Design the hub of a two-armed lever that rocks on the end of a packing arm's elbow shaft and passes the levelling motion from one rod to the next. The datum is the arm's mid-plane. The shaft offers a 15 mm journal from 54 to 77 mm out, with a clamping washer and screw head reaching 85 mm. Both rods pull in a plane 60 mm out, with up to about 1 kN each, but the lever itself is a 10 mm steel plate lying from 82 to 92 mm out. The joint must keep out cardboard dust and need no greasing over two shifts a day. One per machine, 60 a year.

The lever plate lies 22 mm outside the plane in which the rods pull. Bearings inside the plate would be tipped by every stroke. So the hub reaches inwards and puts two sealed 6002 bearings at 54 to 63 and 69 to 78 mm. Their centres, 58.5 and 73.5 mm out, straddle the rods' plane. The inner one takes nine tenths of the load.

The hub is turned from S235, which welds to the plate. It is 41 mm long and 44 mm in diameter, stepped down to 38 for the plate. The step sets the plate's position, and 3 mm stand out beyond it for the weld.

Inside, a 28 mm land between the bearings touches only their outer rings. The outer seat runs on to the end, where a pressed-in cap closes the hub over the screw head. The seats are bored to 31.98 mm after welding.

The model, in FreeCAD:

```python
"""Bell hub. z runs outwards from its inner end, which lies 54 mm from the arm's mid-plane."""

import FreeCAD as App
import Part
from FreeCAD import Vector

BEARINGS = {6902: (15, 28, 7), 6002: (15, 32, 9), 6202: (15, 35, 11), 6904: (20, 37, 9), 6905: (25, 42, 9)}
SHOULDER_BORE = {6902: 25, 6002: 28, 6202: 31, 6904: 33, 6905: 38}  # touches the outer ring only
LEAD_IN = 0.5
PRESS = 0.02
SEAT = {size: d - PRESS for size, (_, d, _) in BEARINGS.items()}  # N7
CHEEK_IN = 82
BELL_THICK = 10
BELL_HUB_D = 44
BELL_HUB_IN = 54
BELL_BOSS = 3
BELL_OUT = CHEEK_IN + BELL_THICK
BELL_BEARINGS = (0, 15)  # from the inner end of the hub


def half_section(profile):
    """Corners (diameter, z) of a turned piece; a third number is a chamfer."""
    corners = [Vector(d / 2, 0, z) for d, z, *_ in profile]
    points = []
    for i, (_, _, *size) in enumerate(profile):
        corner = corners[i]
        if size:
            for neighbour in (corners[i - 1], corners[(i + 1) % len(corners)]):
                points.append(corner + (neighbour - corner).normalize() * size[0])
        else:
            points.append(corner)
    return Part.Face(Part.makePolygon(points + points[:1]))


BELL_SEAT, BELL_LENGTH = CHEEK_IN - BELL_HUB_IN, BELL_OUT + BELL_BOSS - BELL_HUB_IN

seat, width = SEAT[6002], BEARINGS[6002][2]
bore, neck = SHOULDER_BORE[6002], BELL_HUB_D - 6
hub = half_section([
    (seat, 0, LEAD_IN), (BELL_HUB_D, 0, LEAD_IN), (BELL_HUB_D, BELL_SEAT), (neck, BELL_SEAT), (neck, BELL_LENGTH, LEAD_IN), (seat, BELL_LENGTH, LEAD_IN),
    (seat, BELL_BEARINGS[1]), (bore, BELL_BEARINGS[1]), (bore, width), (seat, width)]).revolve(Vector(0, 0, 0), Vector(0, 0, 1), 360)

result = hub
Part.show(result)
```
